- Live axle of a drive wheel. Positions run along it from the wheel's mid-plane, positive toward the gearbox.
- Wheel: seats at −17; bore Ø30, 13 deep; six M6 clearance holes and two 6.1 mm dowel holes on Ø45. It must come off outward.
- Lip seal 35 × 52 × 7, from −1.5 to 5.5, in a housing that starts at −2.
- Tapered bearings: 30 × 55 × 17 from 9, and 25 × 47 × 15 from 73 to 88. The thick ends of their rollers face each other.
- Between them: a spacer, a bevel gear (bore Ø30, from 52 to 72, key 8 × 7 × 18) and a 1 mm shim.
- Behind: a 4 mm collar, then an M20 × 1 locknut from 92 to 101, which must clamp the whole row.
- Load: 3,000 N at 0, 500 N sideways at 75 mm radius, 69 N·m torque.
- 400 a year.

Everything but the wheel threads on from the gearbox end, so the diameters step down that way: 35 at the seal, 30, 25, then M20 × 1. The wheel's end is a Ø60 flange, 12 thick, with six tapped M6 holes, two dowel holes and a Ø29.97 pilot.

Bare, the step up to Ø35 can cut the seal's lip: its 0.5 mm chamfer starts at Ø34, and the lip needs a lead-in from about Ø32. A longer chamfer would eat the front bearing's shoulder. So the shaft enters the seal under a thin fitting sleeve, which is drawn off at the gearbox end before the bearing's inner ring is pressed on. The sleeve's nose is Ø31.5 outside and slides over the Ø30 seat; from there it widens to a skirt, 0.3 mm thick, that laps the Ø35 land. The inner ring can't wait in the housing, then: it follows the shaft in from the gearbox end.

Bending is greatest at the front bearing, whose tapered rollers carry the shaft at about 22, 13 mm from the bearing's wheel-side face: 3,000 × 0.022 + 500 × 0.075 = 104 N·m, or 39 MPa in Ø30. Pre-tempered 42CrMo4 bears that easily, and its seal land can be induction hardened against lip wear.

The nut must squeeze the gear and bearings, never a step of the shaft. The Ø30 seat therefore ends at 71.3, 0.7 short of the gear's back. The Ø25 seat ends at 87.1, 0.9 short of the bearing's end.

Bearing seats are 0.01 mm over size for a light press. The gear's seat is 0.02 under, so it slides on over its key. The shaft is turned, drilled and keyed, then ground on all seats.

The part in FreeCAD (millimetres):

```python
"""Output shaft."""

import FreeCAD as App
import Part
from FreeCAD import Vector
from math import cos, radians, sin

PRESS, SLIP, PILOT = 0.01, 0.02, 0.03  # on the shaft: k5 bearing seat, keyed hub, centring pilot
LEAD = 0.5  # lead-in chamfer
HUB_FACE = -30
HUB_BORE = 30
HUB_SEAT = -17
HUB_PCD = 45
HUB_DOWEL = 6
OFFSET = 53
FRONT_BEARING, REAR_BEARING = (30, 55, 17), (25, 47, 15)  # 32006, 32005
OUTPUT_SEAL = (35, 52, 7)  # a fitting sleeve carries its lip over the land's edge, before the 32006's inner ring goes on
CROWN_KEY = (8, 7, 18, 4, 3.3)
OUT_FLANGE_D, OUT_FLANGE_T, FRONT_Y = 60, 12, 9
CROWN_HUB = -1
CROWN_BACK = 19
CROWN_KEY_Y = OFFSET + (CROWN_HUB + CROWN_BACK) / 2 - 0.5
REAR_Y = OFFSET + CROWN_BACK + 1
REAR_END = REAR_Y + REAR_BEARING[2]
CROWN_SEAT_END, REAR_SEAT_END = OFFSET + CROWN_BACK - 0.7, REAR_END - 0.9  # both seats end short, so that the locknut clamps the bevel wheel and the cones and never a step of the shaft
NUT_COLLAR = (30, 4)  # keeps the nut off the 32005's cage
LOCKNUT_Y, LOCKNUT = REAR_END + NUT_COLLAR[1], (20, 32, 9)  # KMK 4
OUT_END, OUT_RELIEF, OUT_RELIEF_W = LOCKNUT_Y + LOCKNUT[2] + 1, 18.4, 1.5  # M20x1


def polar(r, angle):
    return r * cos(radians(angle)), r * sin(radians(angle))


def circle_of(pcd, count, start=0):
    return [polar(pcd / 2, start + 360 * k / count) for k in range(count)]


HUB_SCREWS, HUB_DOWELS = circle_of(HUB_PCD, 6), circle_of(HUB_PCD, 2, 90)


def chamfered(path):
    """A turned contour (diameter, z[, chamfer]) as points in the XZ plane. Its ends count as meeting a face."""
    points, out = [Vector(p[0] / 2, 0, p[1]) for p in path], []
    for k, (p, given) in enumerate(zip(points, path)):
        size = given[2] if len(given) > 2 else 0
        if not size:
            out.append(p)
            continue
        for j in (k - 1, k + 1):
            way = (points[j] - p).normalize() if 0 <= j < len(points) else Vector(-1, 0, 0)
            out.append(p + way * size)
    return out


def section(outside):
    """Half the section of a turned piece; the contour rises along z."""
    outer = chamfered(outside)
    points = outer + [Vector(0, 0, outer[-1].z), Vector(0, 0, outer[0].z)]
    return Part.Face(Part.makePolygon(points + points[:1]))


def key_seat(d, key, z):
    """Outline of a shaft's keyway, on the plane of its floor."""
    x, r, h = d / 2 - key[3], key[0] / 2, (key[2] - key[0]) / 2
    a, b = Vector(x, -r, z - h), Vector(x, r, z - h)
    c, e = Vector(x, r, z + h), Vector(x, -r, z + h)
    return Part.Face(Part.Wire([
        Part.Arc(a, Vector(x, 0, z - h - r), b).toShape(),
        Part.LineSegment(b, c).toShape(),
        Part.Arc(c, Vector(x, 0, z + h + r), e).toShape(),
        Part.LineSegment(e, a).toShape(),
    ]))


OUT_TURNED = [
    (HUB_BORE - PILOT, HUB_FACE + LEAD, 1), (HUB_BORE - PILOT, HUB_SEAT), (OUT_FLANGE_D, HUB_SEAT, LEAD), (OUT_FLANGE_D, HUB_SEAT + OUT_FLANGE_T, LEAD),
    (OUTPUT_SEAL[0], HUB_SEAT + OUT_FLANGE_T), (OUTPUT_SEAL[0], FRONT_Y, LEAD), (FRONT_BEARING[0] + PRESS, FRONT_Y), (FRONT_BEARING[0] + PRESS, FRONT_Y + FRONT_BEARING[2] - 0.5),
    (FRONT_BEARING[0] - SLIP, FRONT_Y + FRONT_BEARING[2] - 0.5), (FRONT_BEARING[0] - SLIP, CROWN_SEAT_END, LEAD), (REAR_BEARING[0] + PRESS, CROWN_SEAT_END),
    (REAR_BEARING[0] + PRESS, REAR_SEAT_END, LEAD), (LOCKNUT[0], REAR_SEAT_END), (LOCKNUT[0], LOCKNUT_Y - OUT_RELIEF_W), (OUT_RELIEF, LOCKNUT_Y - OUT_RELIEF_W),
    (OUT_RELIEF, LOCKNUT_Y), (LOCKNUT[0], LOCKNUT_Y), (LOCKNUT[0], OUT_END, 0.8),
]

shaft = section(OUT_TURNED).revolve(Vector(0, 0, 0), Vector(0, 0, 1), 360)
cuts = [Part.makeCylinder(6 / 2, OUT_FLANGE_T, Vector(x, y, HUB_SEAT)) for x, y in HUB_SCREWS]
cuts += [Part.makeCylinder(HUB_DOWEL / 2, OUT_FLANGE_T, Vector(x, y, HUB_SEAT)) for x, y in HUB_DOWELS]
cuts.append(key_seat(FRONT_BEARING[0], CROWN_KEY, CROWN_KEY_Y).extrude(Vector(CROWN_KEY[1], 0, 0)))
shaft = shaft.cut(cuts)

result = shaft
Part.show(result)
```
